- Leads dirty water and air from a hose behind a floor scrubber to a tank that tips away for service.
- Datum: centre of the port, on the front face of the rear panel. The panel is 2.5 mm thick and leans back 6.2°; the port hole is 39 mm, with two holes for M4 screws 16 mm to each side and 29 below.
- Outside, a hose cuff for 38 mm spigots pushes on, 26 mm deep.
- The tank's inlet comes down on a soft foam ring, 60 mm across with a 36 mm hole. The ring's lower face is centred 70 mm to the right, 66 ahead and 31 above the datum, its normal leaning forward 8.7°.
- Another hose passes 33 mm left of the port.
- 10 kPa of vacuum, grit, hair, detergent.
- 150 a year.

The duct has to go forward, sideways and up within a hand's breadth, and its two ends lean differently. No straight core could be drawn out of that, and 150 a year don't pay for a mould with several. I print it in one piece from PA12 powder.

The bore is 33 mm all the way, so there is no ledge for hair to hang on. The tube is 40 mm outside, a wall of 3.5 mm. The spigot is 38 mm for the cuff and stands 26 mm out of the panel.

The first bend has a 36 mm radius. After it only 24 mm of rise is left, so the second has 22 mm; that is the likeliest place for a clog.

A plate 9 mm thick lies against the panel's front face and holds two M4 inserts; its edge stays 3 mm from the other hose. The upper end is a flange of 64 mm, wide enough for the foam ring. The tank simply lifts off it.

The model, in CadQuery:

```python
"""Suction elbow. From the hose's port in, across to the right, and up to the tank's inlet.

x is right, y ahead, z up. The origin is the machine's, on the floor: the brief's datum lies at (-70, -18.6, 497.2).
"""

import math
import cadquery as cq

BODY_Z, BODY_REAR_Y = 190, 15
SEAM_REAR = (-25, 556)
SEAM_KNEE = (250, 514)
SEAM_Z = SEAM_KNEE[1]
PIPE_FLANGE_D = 64
PIPE_FLANGE_T = 4
FOAM_FITTED = 13
INLET_Y = 50
SUCTION_X = -70
SPIGOT_D = 38
SPIGOT_L = 26
PANEL_T = 2.5
X = cq.Vector(1, 0, 0)
SIDES = (1, -1)


def path(corners, radii):
    """Straights through the corners, each inner corner rounded by its radius."""
    edges, last = [], corners[0]
    for before, corner, after, r in zip(corners, corners[1:], corners[2:], radii):
        a, b = (before - corner).normalized(), (after - corner).normalized()
        half = math.acos(a.dot(b)) / 2
        leg, sag = r / math.tan(half), r / math.sin(half) - r
        first, middle, following = corner + a * leg, corner + (a + b).normalized() * sag, corner + b * leg
        edges.append(cq.Edge.makeLine(last, first))
        edges.append(cq.Edge.makeThreePointArc(first, middle, following))
        last = following
    edges.append(cq.Edge.makeLine(last, corners[-1]))
    return cq.Workplane(obj=cq.Wire.assembleEdges(edges))


SEAM_FALL = math.atan2(SEAM_REAR[1] - SEAM_Z, SEAM_KNEE[0] - SEAM_REAR[0])
REAR_LEAN = math.atan2(BODY_REAR_Y - SEAM_REAR[0], SEAM_REAR[1] - BODY_Z)
REAR = cq.Plane((0, BODY_REAR_Y, BODY_Z), X, (0, -math.cos(REAR_LEAN), -math.sin(REAR_LEAN)))  # the rear panel's front face


def seam_z(y):
    return SEAM_REAR[1] - (y - SEAM_REAR[0]) * math.tan(SEAM_FALL)


SUCTION_PORT = (SUCTION_X, 309)
INLET = cq.Plane((0, INLET_Y, seam_z(INLET_Y)), X, (0, math.sin(SEAM_FALL), math.cos(SEAM_FALL)))
ELBOW_SCREWS = [(s * 16, -29) for s in SIDES]  # from the port's centre

start, way = REAR.toWorldCoords(SUCTION_PORT), REAR.zDir * -1
end = INLET.toWorldCoords((0, 0, -PIPE_FLANGE_T - FOAM_FITTED))
PORT = cq.Plane(start, X, REAR.zDir)
ELBOW_TOP = cq.Plane(end, X, INLET.zDir)

corner = start + way * ((end - start).dot(INLET.yDir) / way.dot(INLET.yDir))
bends, radii = [corner, corner - X * SUCTION_X], [36, 22]

pipe = cq.Workplane(cq.Plane(start, X, way)).circle(40 / 2).sweep(path([start, *bends, end], radii))
spigot = cq.Workplane(PORT).circle(SPIGOT_D / 2).extrude(PANEL_T + SPIGOT_L)
plate = (
    cq.Workplane(PORT)
    .center(0, (24 - 37) / 2)
    .rect(60, 24 + 37)
    .extrude(-9)
    .edges(cq.selectors.ParallelDirSelector(REAR.zDir))
    .fillet(7)
)
flange = cq.Workplane(ELBOW_TOP).circle(PIPE_FLANGE_D / 2).extrude(-PIPE_FLANGE_T)

mouth = start - way * 32
bore = (
    cq.Workplane(cq.Plane(mouth, X, way))
    .circle(33 / 2)
    .sweep(path([mouth, *bends, end + INLET.zDir], radii))
)
screws = cq.Workplane(PORT).pushPoints(ELBOW_SCREWS).circle(5 / 2).extrude(-9)

result = pipe.union(spigot).union(plate).union(flange).cut(bore).cut(screws)
```
